Design the cross member of a press tool. It sits on the end of a 30 mm square bar with 7 mm chamfers. Datum: bar axis and the member's back face; x to the right, heights from the axis.

- Back: pivot block, M5 at x −26 and 4, height 25, and 4 mm dowels at x −19.5 and −2.5, height 24; it overhangs from height 30.2. Two cylinder angles, M5 at x 73.5 and 212.5, heights −13 and 1.
- Front: bar clamp, M4 at x ±7, height 19; tube saddle, M4 at x −39, height 18.
- Top edge, height 8: plate, M4 at x 150 and 199.
- Bottom edge, height −20: M5 at x 92.5 and 107.5, M4 at 118.5 and 205.5.

Edge threads lie 7.5 mm from the back. Two 141 N thrusts act along x, 29 and 72 mm behind it; torque 13 N m. Light; 20 a year.

All interfaces lie on one flat member, so it is milled from 6061 plate in two set-ups. The edge threads are cut in a jig.

Thickness is 15 mm. An M5 thread in the edge then keeps 5 mm of metal on either side. The thrusts bend the beam with 16.4 N m; at the front pair of angle holes that gives 24 MPa.

The bar enters a blind pocket, 30.1 mm square and 12 mm deep. Its 3 mm floor fixes the member along the bar, and its walls take torque. An M6 jam screw from the left takes up the play. The 6 mm corner radii suit an end mill and clear the bar's chamfers.

The outline follows the load: 50 mm high round the pocket, then stepping down to a 28 mm beam on the right. A small wing on the left carries the saddle and one pivot screw. Dowel holes are 3.98 mm, for a press fit.

The part in build123d (millimetres):

```python
"""Side bracket, lying on its back face: x to the right and y up from the bar's axis, z from the back face to the front."""

from types import SimpleNamespace
from build123d import *

TAP_DRILL = {3: 2.5, 4: 3.3, 5: 4.2, 6: 5.0, 8: 6.8}
LEAD_IN = 0.5
PIN_TIGHT = 0.02  # undersize reamers for the dowels
BAR_Z = 120  # height above the floor
BAR_W = 30
DOWEL_D = 4
DOWEL_L = 16
DOWEL_DEPTH = DOWEL_L / 2 + LEAD_IN
BRACKET_T = 15
POCKET_W, POCKET_R, POCKET_DEPTH = BAR_W + 0.1, 6, 12  # the bar's end stops on its floor, clear of the pushers
BRACKET_LEFT, BRACKET_RIGHT = -45, 220
CROWN, STEP, BEAM_TOP, BEAM_BOTTOM = 30, 18, 8, -20  # heights
CROWN_END, STEP_START, STEP_END, BEAM_START = 9, 16, 34, 52
HEEL_X, WING_X, WING_BOTTOM = -22, -34, 10
BRACKET_R = 5
JAM_SCREW = 6
JAM_Z = -5
CLAMP_SCREW = 4
CLAMP_SCREW_X = 7
CLAMP_SCREW_Z = 4
SADDLE_X = -39
SADDLE_Z = 18
PIVOT_X = -11
BLOCK_SCREW_X = 15
BLOCK_SCREW_Z = 25
BLOCK_DOWEL_X, BLOCK_DOWEL_Z = 8.5, 24
PUSH_CYLINDER = SimpleNamespace(bore=16, stroke=70, side=29.5, corner=4, length=105, port=8, rod=8, square=18, thread=4, slots=5.5, male=True, flats=None)
PUSHER_X = 85
PUSHER_Z = 114
FRONT_HOLE = 11.5
REAR_HOLE = 22.5
ANGLE_SCREW = 5
ANGLE_SCREW_PITCH = 14
REAR_X = PUSHER_X + PUSH_CYLINDER.length
LOBE_SCREW = 5
LOBE_SCREW_XS = (92.5, 107.5)
SHELF_SCREW_XS = (150, 199)
SHELF_SCREW = 4
EDGE_THREAD_L, EDGE_DRILL_L = 12, 16
BOX_X = 162
BOX_SCREW_PITCH = 87
BOX_SCREW_XS = (BOX_X - BOX_SCREW_PITCH / 2, BOX_X + BOX_SCREW_PITCH / 2)
TOP = (Align.CENTER, Align.CENTER, Align.MAX)
X, Y, Z = Vector(1, 0, 0), Vector(0, 1, 0), Vector(0, 0, 1)


def facing(point, z_dir, x_dir=None):
    """A place whose z axis points along z_dir."""
    z_dir = Vector(z_dir).normalized()
    if x_dir is not None:
        x_dir = Vector(x_dir) - z_dir * z_dir.dot(Vector(x_dir))
    return Plane(origin=point, x_dir=x_dir, z_dir=z_dir).location


def tapped_hole(size, thread_l, drill_l):
    """A blind tapped hole below z = 0, with the tap drill's run-on and point."""
    with BuildPart() as hole:
        Cylinder(size / 2, thread_l, align=TOP)
        Cylinder(TAP_DRILL[size] / 2, drill_l, align=TOP)
        with Locations((0, 0, -drill_l)):
            Cone(0, TAP_DRILL[size] / 2, 0.3 * TAP_DRILL[size], align=TOP)
    return hole.part


ANGLE_HOLE_XS = (PUSHER_X - FRONT_HOLE, REAR_X + REAR_HOLE)
BRACKET_HOLES = {  # tapped through its faces, by thread
    ANGLE_SCREW: [(x, PUSHER_Z - BAR_Z + side * ANGLE_SCREW_PITCH / 2) for x in ANGLE_HOLE_XS for side in (-1, 1)] + [(PIVOT_X + side * BLOCK_SCREW_X, BLOCK_SCREW_Z) for side in (-1, 1)],
    CLAMP_SCREW: [(side * CLAMP_SCREW_X, BAR_W / 2 + CLAMP_SCREW_Z) for side in (-1, 1)] + [(SADDLE_X, SADDLE_Z)],
}
BRACKET_EDGE_HOLES = {  # tapped into its edges, by thread
    SHELF_SCREW: [facing((x, BEAM_TOP, BRACKET_T / 2), Y) for x in SHELF_SCREW_XS] + [facing((x, BEAM_BOTTOM, BRACKET_T / 2), -Y) for x in BOX_SCREW_XS],
    LOBE_SCREW: [facing((x, BEAM_BOTTOM, BRACKET_T / 2), -Y) for x in LOBE_SCREW_XS],
}
JAM_HOLE = facing((HEEL_X, JAM_Z, BRACKET_T - POCKET_DEPTH / 2), -X)
BRACKET_DOWELS = [facing((PIVOT_X + side * BLOCK_DOWEL_X, BLOCK_DOWEL_Z, 0), -Z) for side in (-1, 1)]


def bracket_outline():
    with BuildSketch() as outline:
        Polygon((HEEL_X, BEAM_BOTTOM), (BRACKET_RIGHT, BEAM_BOTTOM), (BRACKET_RIGHT, BEAM_TOP), (BEAM_START, BEAM_TOP), (STEP_END, STEP), (STEP_START, STEP), (CROWN_END, CROWN),
                (BRACKET_LEFT, CROWN), (BRACKET_LEFT, WING_BOTTOM), (WING_X, WING_BOTTOM), (HEEL_X, WING_BOTTOM + WING_X - HEEL_X), align=None)
        fillet(outline.vertices().filter_by(lambda v: round(v.X) in (BEAM_START, STEP_START, WING_X, HEEL_X)), BRACKET_R)
    return outline.sketch


def bracket_pocket():
    with BuildSketch() as pocket:
        RectangleRounded(POCKET_W, POCKET_W, POCKET_R)
    return pocket.sketch


with BuildPart() as bracket:
    extrude(bracket_outline(), BRACKET_T)
    extrude(Pos(0, 0, BRACKET_T) * bracket_pocket(), -POCKET_DEPTH, mode=Mode.SUBTRACT)
    with Locations(BRACKET_DOWELS):
        Hole((DOWEL_D - PIN_TIGHT) / 2, DOWEL_DEPTH)
    for size, places in BRACKET_HOLES.items():
        with Locations(places):
            Hole(size / 2)
    for size, places in BRACKET_EDGE_HOLES.items():
        with Locations(places):
            add(tapped_hole(size, EDGE_THREAD_L, EDGE_DRILL_L), mode=Mode.SUBTRACT)
    with Locations(JAM_HOLE):
        Hole(JAM_SCREW / 2, -HEEL_X)

result = bracket.part
```
